Turning frame of a 130 kg robot arm. Datum: axis 1 at the lower joint face; X forward, Y left, Z up, in mm.
- Below: reducer spigot Ø460, 24 M12 on Ø488; bearing Ø165, top at Z 120; Ø140 seal for the cable tube.
- Upright motor at X −137, Y 152, Z 147: pilot Ø114, four M12 on Ø200.
- Two reducers on the cross axis X 300, Z 511.5: seats Ø370, faces at Y ±297, 24 M12 on Ø410; 12.8 kNm peak each. Arm and crank turn between them, hubs up to radius 275 and Y ±192.
- Ø50 pins: balancer, X 300, Y 253, Z 796.5, pulling 14.5 kN; stud, X 0, Y −383, Z 685.
- Ø50 buffers bear at (476, 165, 346), (200, 165, 732) and (66, −158, 250), 16 J; the second is screwed into the frame, M10.
- A stop lever on the base, radius 346, is caught 14 above Z 0, tips over and then bears 44 above: 35 kN sideways.
- On the floor, Z 140: harness on M8 at (200, 22), (323, 30) and (323, −10); gauge pin Ø12 through it at (305, −70); M18 oil plug at (−150, −110).
- Cables leave through both cheeks at X 262, Z 227, by windows of 64 x 52; their holder sits on M8 at (45, −302, 324).
- Fork lift set: M20 at X −125 and 60, Y ±380, Z 122. Added stops: 21 M12 round the ring, radius 290, Z 33.
- Oil mist; 300 a year.

Two reducers have to face each other on one axis, with the arm swinging between them. That makes a fork: a floor, two cheeks 400 mm apart, and a front wall that ties them.

I cast it in ductile iron from printed sand cores. The cheeks can then be hollow, 95 mm deep with 21 mm walls, without a large core box for 300 a year. Solid metal stays round the Ø370 seats and under the balancer's pin. The floor is 36 mm thick and carries the motor on a raised pad, with a cored passage for its pinion.

Blocks grown from cheeks and floor meet the three buffers squarely. The dog for the stop lever is 52 mm wide and hangs from the floor on the right. 35 kN at about 60 mm below its root gives roughly 37 MPa over 125 mm of length.

Joint faces are milled, the seats bored, and the rest is painted.

The part in build123d (millimetres):

```python
"""Frame. Z counts from the robot's foot: the brief's Z 0, the lower joint face, lies at Z 303 here. X and Y are the brief's."""

import math
from collections import namedtuple
from functools import cache
from build123d import *

X, Y, Z = Vector(1, 0, 0), Vector(0, 1, 0), Vector(0, 0, 1)
SUB = Mode.SUBTRACT
STOCK = 3  # machining stock on castings
TIGHT = 0.02
HEAVY = 0.05
SLIDING = 0.02  # play of a bearing ring that floats
GROOVES = {2: (3, 1.5), 3: (4.2, 2.3)}  # for an O-ring's cord: width, depth
PITCH = {3: 0.5, 4: 0.7, 5: 0.8, 6: 1, 8: 1.25, 10: 1.5, 12: 1.75, 16: 2, 18: 1.5, 20: 2.5, 24: 3, 27: 2}  # M18 and M27 are fine


def polar(r, angle, u=0, v=0):
    return u + r * math.cos(math.radians(angle)), v + r * math.sin(math.radians(angle))


def circle_of(n, r, centre=(0, 0, 0), way=Z):
    """n places on a bolt circle, symmetric about both axes."""
    u, v = (Y, Z) if way.X else (X, Z) if way.Y else (X, Y)
    return [Vector(centre) + u * a + v * b for a, b in (polar(r, (k + 0.5) * 360 / n) for k in range(n))]


def housing(bearing):
    return bearing[1] + (SLIDING if bearing in FLOATING else -HEAVY if bearing[1] > 100 else -TIGHT)


SHOULDER_X, SHOULDER_Z = 300, 814.5
AXIS2 = Vector(SHOULDER_X, 0, SHOULDER_Z)
RANGE_2 = (-42, 85)
RANGE_3 = (-20, 120)
OVERRUN = 1  # degrees past the end of a range, where a damper touches
DAMPER = (50, 40)
NECK_TOP = 227
GAUGE_PIN = (305, -70)
SYNC_ANGLE = 225
Motor = namedtuple("Motor", "side corner length pilot shaft out stator gap bolts")
MAIN = Motor(170, 31, 187, 114, 32, 48, 158, 110, 100)
Reducer = namedtuple("Reducer", "length carrier core pilot bolts bolt_r bolt screws screw_r screw flange")
TURN_GEAR = Reducer(98, 400, 360, (200, 8), 16, 135, 16, 24, 244, 12, (48, 76))
ARM_GEAR = Reducer(113, 310, 284, (150, 8), 12, 120, 16, 24, 205, 12, (105, 123))
TURN_SPIGOT = 460
ARM_SEAT = 370
CENTRE_GEAR, PINION_1 = 182, 22  # pitch radii
CENTRE_BEARING, CENTRE_SEAT = (130, 165, 18), 423
RING_Z, FLOOR_Z, LIFT_Y = NECK_TOP + TURN_GEAR.flange[1], (407, 443), 380
RING_BOSS_R, RING_BOSS_Z, RING_BOSSES = 290, 336, [a for a in range(0, 360, 15) if abs(a - 270) > 15]
FLOOR_PLAN = [(400, -270), (400, 270), (140, 270), (140, LIFT_Y, 6), (-200, LIFT_Y, 6), (-200, 290, 30), (-280, 190, 80), (-280, -190, 80), (-200, -290, 30), (-200, -LIFT_Y, 6), (140, -LIFT_Y, 6), (140, -270)]
CHEEK_IN, CHEEK_OUT, CHEEK_R, CHEEK_WALL = 200, 295, 267, 21
LEFT_CHEEK = [(398, 431, 24), (SHOULDER_X, SHOULDER_Z, CHEEK_R), (72, 431, 24)]
RIGHT_CHEEK = [*LEFT_CHEEK[:2], (-82, 1010, 32), (-92, 958, 28), (-45, 712, -80), LEFT_CHEEK[2]]
FRONT_WALL = [(-250, 400), (250, 400), (250, 690), (200, 690), (200, 610), (180, 610), (180, 463, 18), (-125, 463, 18), (-125, 600, 5), (-200, 600), (-200, 690), (-250, 690)]
OUTPUT_Y = 192
SEAT_Y = OUTPUT_Y + ARM_GEAR.flange[0]
MOTOR_1 = Vector(*polar(CENTRE_GEAR + PINION_1 + 0.5, 132), 450)
PILOT_1, PINION_WAY = 10, (58, 55)  # under motor 1: the depth of its pilot, and the cored passage for its pinion, across and deep
FILLER = Vector(-150, -110, FLOOR_Z[1] - 1.5)  # oil plug of axis 1
STUD = Vector(0, -383, 988)
ANCHOR = Vector(SHOULDER_X, 253, SHOULDER_Z + 285)  # lower pin of the balancer
CABLE_WINDOW, CORE_WINDOW = (262, 530), (215, 345, 470, 580, 40)
CLAMP_AT, CLAMP_HOLES = (345, 10), [(-22, -20), (-22, 20)]
STOP_LUG = 57
LUG_HALF = 20
LUG_Y = (138, 190)
DAMPER_R = 234
DAMPER_Y = 165
CRANK_STOP = Vector(-312, -158, -120)
CRANK_MARK = 66
ARM_CLAMP = (54, 91)
CLAMP_STUD = 12
FRAME_CLAMP = Vector(200, 22, FLOOR_Z[1] + ARM_CLAMP[1])
CROSS_ROLLER = (150, 210, 25)
DISC_R = 275
PIN_D = 50
EYE_R = 47
TILT_BEARING = (90, 125, 18)
FLOATING = (CENTRE_BEARING, CROSS_ROLLER, TILT_BEARING)  # k5 on the shaft and H6 in the housing, which leaves them their own clearance


def top(z):
    return Plane.XY.offset(z)


def side(y):
    return Plane.XZ.offset(-y)


def front(x):
    return Plane.YZ.offset(x)


def polygon(plane, points, r=0):
    """A polygon; a third number rounds that corner, r all others."""
    spots, ends = [Vector(p[0], p[1]) for p in points], []
    for k, p in enumerate(spots):
        radius = points[k][2] if len(points[k]) > 2 else r
        a, b = (spots[k - 1] - p).normalized(), (spots[(k + 1) % len(spots)] - p).normalized()
        half = math.acos(max(-1, min(1, a.dot(b)))) / 2
        ends.append((p + a * (radius / math.tan(half)), p + (a + b).normalized() * (radius / math.sin(half) - radius), p + b * (radius / math.tan(half))) if radius else (p,))
    edges = []
    for here, there in zip(ends, ends[1:] + ends[:1]):
        edges += [Edge.make_three_point_arc(*here)] if len(here) > 1 else []
        edges += [Edge.make_line(here[-1], there[0])] if (here[-1] - there[0]).length > 1e-6 else []
    return plane * Face(Wire(edges))


def belt(plane, circles, grow=0):
    """The outline that runs anticlockwise round circles (u, v, r); a negative radius is a hollow."""
    circles = [(u, v, r + grow) for u, v, r in circles]
    pairs = list(zip(circles, circles[1:] + circles[:1]))
    normals = [math.degrees(math.atan2(b[1] - a[1], b[0] - a[0]) - math.acos((a[2] - b[2]) / math.dist(a[:2], b[:2]))) for a, b in pairs]
    edges = []
    for k, (a, b) in enumerate(pairs):
        sweep = (normals[k] - normals[k - 1]) % 360 - (360 if a[2] < 0 else 0)
        edges.append(Edge.make_three_point_arc(*(polar(a[2], normals[k] - sweep * t, *a[:2]) for t in (1, 0.5, 0))))
        edges.append(Edge.make_line(polar(a[2], normals[k], *a[:2]), polar(b[2], normals[k], *b[:2])))
    return plane * Face(Wire(edges))


def oblong(plane, u0, u1, v0, v1, r=0):
    return polygon(plane, [(u0, v0), (u1, v0), (u1, v1), (u0, v1)], r)


def centred(plane, size, r=0, u=0, v=0):
    return oblong(plane, u - size[0] / 2, u + size[0] / 2, v - size[1] / 2, v + size[1] / 2, r)


def at(point, way=Z, x=None):
    return Location(Plane(Vector(point), x_dir=x or (Y if abs(way.X) > 0.999 else X - way * way.X), z_dir=way))


def cylinder(point, way, d, length):
    return Solid.make_cylinder(d / 2, length, Plane(at(point, way)))


def spun(section, point=(0, 0, 0), way=Z):
    return at(point, way) * Solid.revolve(polygon(Plane.XZ, section), 360, Axis.Z)


def slab(face, reach, start=0, end=0):
    """An extrusion whose first and last rim are rounded."""
    solid, way = Solid.extrude(face, reach), reach.normalized()
    for radius, level in ((start, face.center().dot(way)), (end, (face.center() + reach).dot(way))):
        if radius:
            solid = solid.fillet(radius, [e for e in solid.edges() if all(abs((e @ t).dot(way) - level) < 1e-3 for t in (0, 0.5, 1))])
    return solid


Cut = namedtuple("Cut", "kind name places way d depth inner above")


def feature(kind):
    def cut(name, places, way, d, depth=0, inner=0, above=0):
        return Cut(kind, name, [Vector(p) for p in (places if isinstance(places, list) else [places])], way, d, depth, inner, above or (STOCK + 1 if kind in ("face", "spigot", "flat") else STOCK + 2 if kind == "back" else 0))
    return cut


faced, bored, spigot, flat, back_faced, grooved, keyseat, channel = map(feature, ("face", "bore", "spigot", "flat", "back", "groove", "keyseat", "channel"))
drilled, reamed, tapped, tapped_through, sunk, skimmed = map(feature, ("drill", "ream", "tap", "tap through", "sink", "turn"))
LEAD = 0.8  # lead-in of bores and spigots


def core_size(d):
    return round(d - PITCH[d], 1)


def mark(axis, place, way):
    """Synchronisation marks stand side by side at 0 of their axis."""
    return drilled(f"mark of axis {axis}", place, way, 5, 2)


def rim_mark(axis, centre, r, angle):
    way = X.rotate(Axis.Y, -angle)
    return mark(axis, centre + way * r, way)


def cutter(c):
    """What a feature takes away at one place, along Z."""
    if c.kind == "turn":
        return spun(c.d)
    if c.kind in ("flat", "keyseat"):
        return Solid.extrude(centred(top(0), c.d[:2], c.d[2]), Z * c.above)
    if c.kind == "channel":
        return Solid.extrude((belt(top(0), c.d, GROOVES[2][0] / 2) - belt(top(0), c.d, -GROOVES[2][0] / 2)).face(), -Z * c.depth)
    r, low = c.d / 2, -c.depth
    if c.kind == "tap":
        core, floor = core_size(c.d) / 2, low - 3 * PITCH[c.d]
        return spun([(0, 1), (r, 1), (r, low), (core, low), (core, floor), (0, floor - 0.6 * core)])
    return spun({"face": [(c.inner / 2, 0), (r, 0), (r, c.above), (c.inner / 2, c.above)],
                 "back": [(0, 0), (r, 0), (r, -c.above), (0, -c.above)],
                 "groove": [(0, 0), (r, 0), (r, -c.above), (0, -c.above)],
                 "bore": [(0, low), (r, low), (r, -LEAD), (r + LEAD, 0), (0, 0)],
                 "spigot": [(c.inner / 2, 0), (r, 0), (r, c.above), (c.inner / 2 - LEAD, c.above), (c.inner / 2 - LEAD, c.depth), (c.inner / 2, c.depth - LEAD)],
                 "ream": [(0, 1), (r, 1), (r, low), (r - 0.04, low), (r - 0.04, low - 0.6), (0, low - 0.6 - 0.6 * (r - 0.1))],
                 "drill": [(0, c.above + 1), (r, c.above + 1), (r, low), (0, low - 0.6 * r)],
                 }.get(c.kind, [(0, c.above + 1), (r, c.above + 1), (r, low), (0, low)]))


def machine(cuts):
    if cuts:
        add([at(p, c.way) * cutter(c) for c in cuts for p in c.places], mode=SUB)


def on(points, z):
    return [(u, v, z) for u, v in points]


def around(centres, holes):
    return [(a + u, b + v) for a, b in centres for u, v in holes]


def about_axis_2(angle):
    return Pos(AXIS2) * Rot(0, angle, 0)


LUG_FORWARD, LUG_BACK, CRANK_DOWN = (about_axis_2(a) for a in (RANGE_2[1] + OVERRUN - STOP_LUG, RANGE_2[0] - OVERRUN - STOP_LUG, RANGE_3[0] - OVERRUN))
LUG_GAP = LUG_HALF + DAMPER[1]
BACK_STOP = LUG_BACK * at((DAMPER_R, DAMPER_Y, LUG_GAP), -Z)


def stop_block(place, outline, y0, y1):
    return place * Solid.extrude(polygon(side(y0), outline, 4), Y * (y1 - y0))


def cheek(circles, s):
    """A hollow cheek with its reducer seat; s is +1 on the left and -1 on the right."""
    way, centre = Y * s, AXIS2
    with BuildPart() as room:
        add(slab(belt(side(s * (CHEEK_IN + CHEEK_WALL)), circles, -CHEEK_WALL), way * (CHEEK_OUT - CHEEK_IN - 2 * CHEEK_WALL)))
        add(cylinder(centre, way, 442, CHEEK_OUT), mode=SUB)
        extrude(oblong(top(0), -300, 700, -400, 400), FLOOR_Z[1], dir=Z, mode=SUB)
        add(cylinder((STUD.X, 0, STUD.Z), way, 84, CHEEK_OUT) if s < 0 else cylinder((ANCHOR.X, 0, ANCHOR.Z + 110), way, 420, CHEEK_OUT), mode=SUB)
    with BuildPart() as part:
        add(slab(belt(side(s * CHEEK_IN), circles), way * (CHEEK_OUT - CHEEK_IN), 6, 20))
        add(cylinder(centre + way * 280, way, 456, SEAT_Y + STOCK - 280))
        add(room.part, mode=SUB)
        if s > 0:  # room for the balancer's eye, and the core's window in the inner wall
            extrude(oblong(side(ANCHOR.Y + STOCK), 0, 600, ANCHOR.Z - EYE_R - 6, 1200), 60, dir=Y, mode=SUB)
            extrude(oblong(side(CHEEK_IN - 5), *CORE_WINDOW), CHEEK_WALL + 10, dir=Y, mode=SUB)
        add(cylinder(centre, way, ARM_SEAT - 2 * STOCK, 400), mode=SUB)
        core_print = Plane(at(centre + way * 252, X.rotate(Axis.Y, -14), Y))
        add(Solid.make_loft([centred(core_print.offset(d), (size, size), 0.3 * size).outer_wire() for d, size in ((235, 40), (275, 68))]), mode=SUB)
        extrude(centred(side(s * (CHEEK_IN - 5)), (64, 52), 18, *CABLE_WINDOW), 110, dir=way, mode=SUB)
    return part.part


@cache
def frame_casting():
    with BuildPart() as wall:  # joins the cheeks in front and carries the stop of axis 2
        extrude(belt(side(-CHEEK_IN - 8), LEFT_CHEEK), 2 * CHEEK_IN + 16, dir=Y)
        extrude(belt(side(-300), [(u - 36, v, r) for u, v, r in LEFT_CHEEK], 1), 600, dir=Y, mode=SUB)
        extrude(polygon(front(330), FRONT_WALL), 300, dir=X, mode=Mode.INTERSECT)
        add(cylinder(AXIS2 - Y * 142, -Y, 2 * DISC_R + 16, CHEEK_IN - 142), mode=SUB)
    with BuildPart() as ledge:
        add(stop_block(LUG_FORWARD, [(200, -LUG_GAP), (300, -LUG_GAP), (232, -208)], LUG_Y[0], CHEEK_IN + 8))
        extrude(belt(side(0), LEFT_CHEEK, -1), CHEEK_OUT, dir=Y, mode=Mode.INTERSECT)
    left, right = cheek(LEFT_CHEEK, 1), cheek(RIGHT_CHEEK, -1)
    with BuildPart() as part:
        add(slab(polygon(top(FLOOR_Z[0]), FLOOR_PLAN), Z * (FLOOR_Z[1] - FLOOR_Z[0])))
        add(spun([(0, RING_Z - STOCK), (262, RING_Z - STOCK), (268, RING_Z + 10), (268, 395, 8), (276, FLOOR_Z[0] + 1), (0, FLOOR_Z[0] + 1)]))
        boss = Solid.extrude(polygon(top(RING_Z + 8), [(255, -27), (RING_BOSS_R, -18, 3), (RING_BOSS_R, 18, 3), (255, 27)]), Z * 82)
        add([Rot(0, 0, angle) * boss for angle in RING_BOSSES])
        extrude(polygon(top(RING_Z - STOCK), [(-26, -255), (-26, -LIFT_Y, 4), (26, -LIFT_Y, 4), (26, -255)]), FLOOR_Z[0] - RING_Z + STOCK + 1, dir=Z)  # dog that meets the stop lever
        add([left, right, wall.part, ledge.part])
        add(stop_block(LUG_BACK, [(200, LUG_GAP), (259, LUG_GAP), (228, 134), (185, 102)], LUG_Y[0], CHEEK_IN + 8))
        add(stop_block(CRANK_DOWN * Pos(CRANK_STOP - Z * DAMPER[1]), [(-31, 0), (31, 0), (4, -126), (-68, -98)], -CHEEK_IN - 8 - CRANK_STOP.Y, 28))
        add(slab(oblong(side(12 - CHEEK_OUT), 305, 425, 503, 521, 8), -Y * 18, end=5))  # rib beside the cable window
        add(spun([(0, 0), (56, 0), (42, 9, 8), (39, 52, 4), (33, 56), (32, 89 + STOCK), (0, 89 + STOCK)], STUD + Y * 89, -Y))
        add(slab(belt(side(ANCHOR.Y - 47), [(ANCHOR.X, ANCHOR.Z, 48), (ANCHOR.X - 78, ANCHOR.Z - 44, 6), (ANCHOR.X + 78, ANCHOR.Z - 44, 6)]), Y * (47 + STOCK)))
        add(Solid.extrude(centred(top(FLOOR_Z[1] - 1), (184, 184), 20, MOTOR_1.X, MOTOR_1.Y), Z * (MOTOR_1.Z + STOCK + 1 - FLOOR_Z[1])))
        add(slab(oblong(side(-280), 28, 62, 595, 660, 8), -Y * 22))  # pad for a cable holder
        add(spun([(0, 290), (227, 290), (227, 320), (234, 330), (234, FLOOR_Z[0] + 2, 10), (58, FLOOR_Z[0] + 2), (58, 460), (0, 460)]), mode=SUB)
        add([cylinder(MOTOR_1 - Z * (PILOT_1 - STOCK), Z, MAIN.pilot - 2 * STOCK, 20), cylinder(MOTOR_1, -Z, *PINION_WAY)], mode=SUB)
        add([cylinder(STUD - Y * 10, Y, PIN_D - 2 * STOCK, 210), cylinder(ANCHOR - Y * 60, Y, PIN_D - 2 * STOCK, 70)], mode=SUB)
    return part.part


FRAME_CUTS = [
    faced("axis 1 reducer face", (0, 0, RING_Z), -Z, 532, inner=444),
    flat("underside of the dog", (0, -322, RING_Z), -Z, (72, 136, 10)),
    bored("axis 1 reducer pilot", (0, 0, RING_Z), -Z, TURN_SPIGOT, 14),
    bored("centre gear bearing seat", (0, 0, FLOOR_Z[0] + 2), -Z, housing(CENTRE_BEARING), CENTRE_SEAT - FLOOR_Z[0] - 2),
    faced("room for the inner ring", (0, 0, CENTRE_SEAT + 1), -Z, 150, inner=100, above=1),
    flat("axis 1 motor seat", MOTOR_1, Z, (190, 190, 10)),
    bored("axis 1 motor pilot", MOTOR_1, Z, MAIN.pilot, PILOT_1),
    bored("cable tube seal", (0, 0, FLOOR_Z[1]), Z, 140, 12),
    faced("oil plug seat", FILLER, Z, 32),
    *[c for s in (1, -1) for c in (
        faced("shoulder reducer face", AXIS2 + Y * s * SEAT_Y, Y * s, 462, inner=356),
        bored("shoulder reducer seat", AXIS2 + Y * s * SEAT_Y, Y * s, ARM_SEAT, SEAT_Y - CHEEK_IN + 1),
        tapped("shoulder screws", circle_of(ARM_GEAR.screws, ARM_GEAR.screw_r, AXIS2 + Y * s * SEAT_Y, Y), Y * s, 12, 24),
        tapped("fork lift holes", [(x, s * LIFT_Y, sum(FLOOR_Z) / 2) for x in (-125, 60)], Y * s, 20, 30))],
    faced("stud face", STUD, -Y, 84),
    bored("stud seat", STUD, -Y, PIN_D, 47),
    faced("balancer pin face", ANCHOR, Y, 72),
    bored("balancer pin seat", ANCHOR, Y, PIN_D, 46),
    tapped("axis 1 reducer screws", circle_of(TURN_GEAR.screws, TURN_GEAR.screw_r, (0, 0, RING_Z)), -Z, 12, 26),
    tapped("axis 1 motor screws", circle_of(4, MAIN.bolts, MOTOR_1), Z, 12, 24),
    tapped("oil plug", FILLER, Z, 18, 12),
    drilled("oil way", FILLER - Z * 12, Z, 12, 23),
    tapped("harness bracket screws", on(around([CLAMP_AT], CLAMP_HOLES), FLOOR_Z[1]), Z, 8, 16),
    tapped("harness clamp", FRAME_CLAMP - Z * ARM_CLAMP[1], Z, 8, CLAMP_STUD + 2),
    tapped("damper", BACK_STOP.position, Plane(BACK_STOP).z_dir, 10, 18),
    tapped("cable holder", (45, -302, 627), -Y, 8, 12),
    reamed("gauge pin of axis 1", (*GAUGE_PIN, FLOOR_Z[1]), Z, 12, FLOOR_Z[1] - FLOOR_Z[0] + 1),
    mark(1, (*polar(RING_BOSS_R, SYNC_ANGLE), RING_Z + 15), Vector(polar(1, SYNC_ANGLE))),
    rim_mark(2, AXIS2 + Y * (CHEEK_IN + 14), CHEEK_R, STOP_LUG),
    rim_mark(3, AXIS2 - Y * (CHEEK_IN + 14), CHEEK_R, CRANK_MARK),
    *[tapped("holes for added stops", (*polar(RING_BOSS_R, a), RING_BOSS_Z), Vector(*polar(1, a)), 12, 20) for a in RING_BOSSES],
]
blank = frame_casting()
cuts = FRAME_CUTS

with BuildPart() as part:
    add(blank)
    machine(cuts)

result = part.part
```
